Filled resin settles in its tank, so a paddle turns in it at 52 rpm, and this shaft carries the paddle. It hangs from a rigid coupling of 15 mm bore and 36 mm length, whose middle lies 22.5 mm below the lid's underside and whose M6 set screw is 10 mm lower. The motor's shaft ends 2.5 mm above the coupling's middle. The paddle is a 3 mm plate with a web 40 mm high; its lower edge hangs 387.5 mm below the lid, 20 mm above the tank's floor, and its near face lies 5.5 mm off the axis, where it is welded to the shaft. The motor can give 10 N m. If one blade strikes a lump 72.5 mm out, that is 138 N sideways, up to 347 mm below the coupling. Resin, solvent and vacuum surround it.

Nothing guides the lower end, since a bearing there would sit in the resin. The shaft must therefore stand the sideways blow as a cantilever.

At 15 mm it fits the coupling without any turning. 138 N x 347 mm is 48 N m. Counted as only 14 mm round at the coupling's mouth, because of the flat there, it sees about 180 MPa, below the roughly 205 MPa at which 304 yields. The end then bends about 4 mm sideways.

So it is a plain length of bright 304 bar, sawn to 364 mm, with two flats. The upper is 1 mm deep and takes the set screw. The lower is 2 mm deep, which puts its face 5.5 mm off the axis for the paddle. It is 50 mm long, so the 40 mm web lies on it fully. The top stops 3.5 mm short of the motor's shaft.

CAD program (CadQuery, mm):

```python
"""Stirrer shaft, upright along z; z = 0 lies 107.5 mm below the lid's underside."""

import cadquery as cq

STIRRER_END = -280
STIRRER_JOINT = 85


def flat(d, z, depth=0.5):
    """A flat for the set screw or the paddle, on the +x side of a shaft along z."""
    low, high = z
    return (
        cq.Workplane("XY", origin=(d / 2 - depth, 0, low))
        .box(d / 2 + depth, d, high - low, centered=(False, True, False))
    )


shaft = (
    cq.Workplane("XY", origin=(0, 0, STIRRER_END))
    .circle(15 / 2)
    .extrude(STIRRER_JOINT - 1 - STIRRER_END)
    .cut(flat(15, (STIRRER_JOINT - 18, STIRRER_JOINT), 1))
    .cut(flat(15, (STIRRER_END, STIRRER_END + 50), 2))
)

result = shaft
```
